Under a robot's deck, an upright range-finder board must hang facing outward and keep its aim within 3 degrees despite knocks. Distances are from the robot's centre along the sensor's line, and down from the deck's underside. The deck has one 4.3 mm hole at 63.5 mm, and a hexagonal post, 4.7 mm across flats, comes down at 85 mm and may stand 0.2 mm to either side. A nut 6.4 mm across its corners sits under the deck at 57 mm, 17.4 mm to one side. The board's inner face is at 76 mm and its top edge 2.5 mm down. Two 5 mm spacers with M3 studs 3 mm long carry it, 38 mm apart and 31.5 mm down. Plugs and pins stand 9 mm inward from the board, within 15 mm of the centre line and 25 to 35 mm down. The board weighs less than 20 g.

With one hole in the deck, a single screw would let the sensor swing. The post beyond it can stop that, so a tongue 11 mm wide runs out under the deck and forks round the post. The fork's 5.8 mm gap leaves at most 0.55 mm a side, 21.5 mm from the screw. With 0.15 mm of play at the screw and 0.2 mm at the post, that is 2.4 degrees.

Laser-cut 2 mm DC01 gives fork, foot and legs in one blank, and is thick enough to tap: M4 for the deck screw and M3 for the spacers. It is powder-coated black.

Two legs bend down either side of the tongue, with 2 mm relief holes where the bends start. Their outer face lies at 71 mm, so the spacers put the board in place. A notch 31 mm wide and 16 mm high, open at the bottom, passes the plugs. The foot narrows to 22 mm at its inner end, to miss the nut.

CAD program (CadQuery, mm):

```python
"""Sensor bracket. It hangs from z = 0; the foot runs to +y from the legs' outer face."""

import math

import cadquery as cq

DECK_T = 2
GROUND_GAP = 8
POST_R = 85
LOWER_POST_L = 35
STACK_POST_L = 30
HANGER_R = 63.5  # holes from which the sensors hang
BOTTOM_TOP = GROUND_GAP + DECK_T
MIDDLE_Z = BOTTOM_TOP + LOWER_POST_L + STACK_POST_L
HANGER_OUT, HANGER_T, HANGER_BEND_R, HANGER_W, HANGER_H, HANGER_CORNER = 71, 2, 2, 48, 35, 1
HANGER_L, HANGER_NECK, HANGER_SHOULDER = 14, 22, 9.5  # the foot narrows, to clear the nut under the deck
FORK_W, FORK_GAP, FORK_OUT, FORK_RELIEF = 11, 5.8, 86, 2  # a tongue under the deck forks round the post, and aims the sensor
NOTCH_W, NOTCH_H = 31, 16  # passes the bus plugs
SENSOR_Z = 56
SENSOR_HOLE_X, SENSOR_HOLE_Y = 19, -12.5
SPACER_THREADS = [(side * SENSOR_HOLE_X, SENSOR_Z + SENSOR_HOLE_Y - MIDDLE_Z) for side in (-1, 1)]


def hanger_foot():
    """What stays flat under the deck: the foot, and the forked tongue between the legs."""
    tangent, tip = HANGER_BEND_R + HANGER_T, HANGER_OUT - FORK_OUT
    slot = (
        cq.Workplane("XY")
        .center(0, tip)
        .slot2D(2 * (FORK_OUT - POST_R + 1) + FORK_GAP, FORK_GAP, 90)
        .extrude(-HANGER_T)
    )
    return (
        cq.Workplane("XY")
        .moveTo(0, tip)
        .lineTo(FORK_W / 2, tip)
        .lineTo(FORK_W / 2, tangent)
        .threePointArc(
            (FORK_W / 2 + FORK_RELIEF / 2, tangent + FORK_RELIEF / 2),
            (FORK_W / 2 + FORK_RELIEF, tangent),
        )
        .lineTo(HANGER_W / 2, tangent)
        .lineTo(HANGER_W / 2, HANGER_SHOULDER)
        .lineTo(HANGER_NECK / 2, HANGER_SHOULDER)
        .lineTo(HANGER_NECK / 2, HANGER_L)
        .lineTo(0, HANGER_L)
        .mirrorY()
        .extrude(-HANGER_T)
        .cut(slot)
        .edges("|Z")
        .filter(lambda e: not tip + 0.1 < e.Center().y < HANGER_SHOULDER - 0.1)
        .fillet(HANGER_CORNER)
    )


tangent, inside = HANGER_BEND_R + HANGER_T, FORK_W / 2 + FORK_RELIEF
outer_mid = tangent * (1 - math.sqrt(0.5))
inner_mid = tangent - HANGER_BEND_R * math.sqrt(0.5)

legs = (
    cq.Workplane("YZ", origin=(inside, 0, 0))
    .moveTo(0, -HANGER_H)
    .lineTo(HANGER_T, -HANGER_H)
    .lineTo(HANGER_T, -tangent)
    .threePointArc((inner_mid, -inner_mid), (tangent, -HANGER_T))
    .lineTo(tangent, 0)
    .threePointArc((outer_mid, -outer_mid), (0, -tangent))
    .close()
    .extrude(HANGER_W / 2 - inside)
    .mirror("YZ", union=True)
)
notch = cq.Workplane("XZ").center(0, -HANGER_H).rect(NOTCH_W, 2 * NOTCH_H).extrude(-HANGER_T)
threads = cq.Workplane("XZ").pushPoints(SPACER_THREADS).circle(1.5).extrude(-HANGER_T)  # M3
legs = (
    legs.cut(notch)
    .edges("|Y")
    .filter(lambda e: e.Center().z < NOTCH_H - HANGER_H + 0.1)
    .fillet(HANGER_CORNER)
    .cut(threads)
)

hanger_hole = cq.Workplane("XY").center(0, HANGER_OUT - HANGER_R).circle(2).extrude(-HANGER_T)  # M4
result = legs.union(hanger_foot()).cut(hanger_hole)
```
